An energy chain hangs beside the robot's slewing column and feeds the carriage. When the column turns, the hanging strand could swing and hit it. Give the strand a guide; 12 a year.

Datum: the lower end of the chain's fixed bracket, on the strand's centreline. The chain is 110 mm wide and 35 deep, and weighs about 5 kg with its lines. At the lowest carriage position the strand hangs straight for 1440 mm before it bends forward, at 125 mm radius, to the moving strand. As the carriage climbs, the bend travels up almost to the datum.

A flat steel plate behind the strand has M5 threads at x = ±44, at 30 and 312 mm below the datum. The chain's fixed bracket is screwed flat against the front of this plate with M5 x 40 screws, so the strand's back hangs in line with the plate's face. Nothing else is there to hold on to. The column's hoops begin 88 mm to one side of the centreline. The strand sits half a metre from the slewing axis, which speeds up at 75°/s².

The bend has to leave the guide toward the front at any height, so the shape is a channel with an open front. I fold it from 1.9 mm DC01 and powder coat it.

Inside it is 124 mm wide, which gives the chain 7 mm on each side: free to run, with no room to build up a swing. It is 70 mm deep, twice the chain's depth, so the strand can't climb out. Its outside stays 24 mm clear of the hoops.

The channel starts 10 mm below the bracket and is 1290 mm long. It hangs about 990 mm below its lower screws. It weighs 5 kg itself, as much as the chain, so the slew pushes with only 10 kg x 1.3 rad/s² x 0.5 m, some 7 N, and the two folded sides make it stiff enough for that. The last 140 mm of the longest strand stay unguided. Four 5.5 mm holes in the floor match the plate.

The channel's floor takes 1.9 mm and the M5 button heads another 2.75 mm, together 4.65 mm in front of the plate, and a strand hung in line with the plate's face would run into them. So I ask the chain's designer for 6 mm of steel packing behind the whole fixed bracket, and M5 x 45 screws; the strand then hangs 1.35 mm clear of the screw heads, and the channel's sides still reach 31 mm past its front. I ask the carriage's designer to hold the chain's moving end 6 mm further forward too. The bend needs the two strands 250 mm apart, and would otherwise push the long one back against the floor. Until both are agreed, the channel as drawn stands in the strand's way, and it mustn't be made before.

CAD program (CadQuery, mm):

```python
"""Carrier trough. Guides the hanging strand of the energy chain, so that a slew can't swing it against the column.

The origin lies on the slewing axis at floor level, with z up and the front toward -y.
The brief's datum is at x = -350, y = 392.5, z = 2850, and the plate's front face at y = 410.
With the bracket flat on the plate, the strand's back is at y = 410 too, in the way of the floor and its screw heads.
The 6 mm of packing asked for behind the bracket would bring it to y = 404, clear of both.
"""

import cadquery as cq

T2 = 1.9
T13 = 12.7
T19 = 19.05
CLEAR = {3: 3.4, 4: 4.5, 5: 5.5, 6: 6.6, 8: 9, 10: 11, 12: 13.5, 16: 17.5}  # ISO 273 medium
COVER_BEND = 2
CLEAT_HALF = (134, 22, 24)
TABLE_TOP = 258
CASING_BACK = 330
CASING_PITCH = 1112
FOOT_TOP = TABLE_TOP + T19
HOOP_Z = [FOOT_TOP + k * CASING_PITCH - T13 for k in (1, 2)]
HOOP_WIDE = 28
HOOP_BACK = CASING_BACK + HOOP_WIDE
TRUNK_Y = HOOP_BACK + CLEAT_HALF[1]
CARRIER_X = -350
CARRIER_Z = (2850, 1930)
EAR_Y = TRUNK_Y + 30
TROUGH, TROUGH_Z = (124, 70), (1550, CARRIER_Z[0] - 10)  # inside width and depth
TROUGH_SCREWS = [(CARRIER_X + x, z) for x in (-44, 44) for z in (HOOP_Z[1] + 50, TROUGH_Z[1] - 20)]

wide, deep = TROUGH
tall = TROUGH_Z[1] - TROUGH_Z[0]
front = (CARRIER_X, EAR_Y - T2 - deep, TROUGH_Z[0])

channel = (
    cq.Workplane("XY", origin=front)
    .box(wide, deep, tall, centered=(True, False, False))
    .edges("|Z and >Y")
    .fillet(COVER_BEND)
)
screws = (
    cq.Workplane("XZ", origin=(0, EAR_Y, 0))
    .pushPoints(TROUGH_SCREWS)
    .circle(CLEAR[5] / 2)
    .extrude(T2)
)
trough = (
    cq.Workplane("XY", origin=front)
    .box(wide + 2 * T2, deep + T2, tall, centered=(True, False, False))
    .edges("|Z and >Y")
    .fillet(COVER_BEND + T2)
    .cut(channel)
    .cut(screws)
)

result = trough
```
